- Two servo motors sit side by side on this piece, which also closes a robot's gear case.
- Motors: 130 mm square flanges, 110 mm pilots 6 mm long, four M8 screws on a 145 circle, an O-ring of 3 mm cord round each pilot. Each weighs 10 kg.
- Each motor's axis lies 70 mm from the driven shaft's axis, on opposite sides of it. Gear play depends on that distance.
- Each motor carries a 74 mm gear and must come out with it.
- Gear case: a slot-shaped opening, 226 × 86, centred on the driven shaft. Round it are six M6 threads and two 8 mm dowels.
- The case needs a grease inlet and a vent here.
- It rides on the moving elbow, so weight counts. 400 a year.

Gear play hangs on two 70 mm distances, so both motor seats and the dowel holes are milled in one set-up. The rest can be simple: a laser-cut blank of 6061-T6, 284 × 138 mm and 20 mm thick, at about a third of steel's weight.

Each seat is 110 mm wide and 7 mm deep, 1 mm deeper than the pilot, with a 117.6 mm step, 2.4 mm deep, that squeezes the 3 mm O-ring. Below it an 80 mm opening lets the 74 mm gear through. The M8 threads for the motors go right through the plate.

Six M6 screws hold it to the case. Their heads are sunk 7 mm, because four of them lie under the motors' flanges. Two M6 threads, 36 mm above and below the centre, open into the gear case for the grease inlet and the vent.

The part in FreeCAD (millimetres):

```python
"""Motor plate."""

import FreeCAD as App
import Part
from FreeCAD import Vector
import math

Z = Vector(0, 0, 1)
CLEARANCE = {3: 3.4, 4: 4.5, 5: 5.5, 6: 6.6, 8: 9, 10: 11, 12: 13.5, 16: 17.5, 20: 22}
HEAD = {3: 5.5, 4: 7, 5: 8.5, 6: 10, 8: 13, 10: 16, 12: 18, 16: 24, 20: 30}  # ISO 4762
LEAD_IN = 1


def ring(place, circle, count, start=0):
    angles = [math.radians(start + 360 * k / count) for k in range(count)]
    return [place + Vector(math.cos(a), math.sin(a), 0) * (circle / 2) for a in angles]


def spots(place, *points):
    return [place + Vector(x, y, 0) for x, y in points]


def drill(places, d, depth, sink=()):
    """Cutters for like holes, down from their mouths. sink is a counterbore: diameter, depth."""
    cutters = []
    for place in places:
        cutter = Part.makeCylinder(d / 2, depth + 0.4, place - Z * (depth + 0.2))
        if sink:
            head = Part.makeCylinder(sink[0] / 2, sink[1] + 1, place - Z * sink[1])
            cutter = cutter.fuse(head).removeSplitter()
        cutters.append(cutter)
    return cutters


def tapped(places, m, depth):
    """Threads stand at their major diameter."""
    return drill(places, m, depth)


def cleared(places, m, depth, sink=0):
    return drill(places, CLEARANCE[m], depth, (HEAD[m] + 2, sink) if sink else ())


def reamed(places, d, depth):
    return drill(places, d, depth)


def bore(place, steps):
    """Cutter for a stepped bore with a lead-in: (diameter, depth from the mouth), widest first."""
    mouth = steps[0][0] / 2 + LEAD_IN
    points, z = [(0, 0.5), (mouth + 0.5, 0.5)], -LEAD_IN
    for d, depth in steps:
        points += [(d / 2, z), (d / 2, -depth)]
        z = -depth
    points += [(0, z), points[0]]
    profile = Part.Face(Part.makePolygon([Vector(r, 0, h) for r, h in points]))
    return profile.revolve(Vector(0, 0, 0), Z, 360).translated(place)


WRIST_MOTOR = dict(pilot=110, circle=145, screw=8)
MOTOR_PILOT = 6
O_RING_GROOVE = (7.6, 2.4)
MOTOR_PINION = dict(module=2, teeth=35)
MOTOR_PLATE = 20
WRIST_MOTOR_OFFSET = MOTOR_PINION["module"] * MOTOR_PINION["teeth"]
MOTOR_PLATE_SIZE, MOTOR_PLATE_OPENING = (284, 138, 22), 80
MOTOR_PLATE_SCREWS = [(-131, 33), (-131, -33), (0, 52), (0, -52), (131, 33), (131, -33)]
MOTOR_PLATE_DOWELS = [(-134, 19), (134, -19)]
TOP = Vector(0, 0, MOTOR_PLATE)
WRIST_MOTOR_SEATS = spots(TOP, (-WRIST_MOTOR_OFFSET, 0), (WRIST_MOTOR_OFFSET, 0))
O_RING_STEP = (WRIST_MOTOR["pilot"] + O_RING_GROOVE[0], O_RING_GROOVE[1])
MOTOR_PLATE_SEATS = [bore(p, (O_RING_STEP, (WRIST_MOTOR["pilot"], MOTOR_PILOT + 1))) for p in WRIST_MOTOR_SEATS]
MOTOR_PLATE_HOLES = dict(
    housing=cleared(spots(TOP, *MOTOR_PLATE_SCREWS), 6, MOTOR_PLATE, 7),
    dowels=reamed(spots(TOP, *MOTOR_PLATE_DOWELS), 8, MOTOR_PLATE),
    motors=tapped([h for p in WRIST_MOTOR_SEATS for h in ring(p, WRIST_MOTOR["circle"], 4, 45)],
                  WRIST_MOTOR["screw"], MOTOR_PLATE),
    grease=tapped(ring(TOP, 72, 2, -90), 6, MOTOR_PLATE))

length, width, corner = MOTOR_PLATE_SIZE
part = Part.makeBox(length, width, MOTOR_PLATE, Vector(-length / 2, -width / 2, 0))
uprights = [e for e in part.Edges if e.BoundBox.ZLength > MOTOR_PLATE / 2]
part = part.makeFillet(corner, uprights)

part = part.cut(drill(WRIST_MOTOR_SEATS, MOTOR_PLATE_OPENING, MOTOR_PLATE))
part = part.cut(MOTOR_PLATE_SEATS)
part = part.cut([cutter for cutters in MOTOR_PLATE_HOLES.values() for cutter in cutters])

result = part
Part.show(result)
```
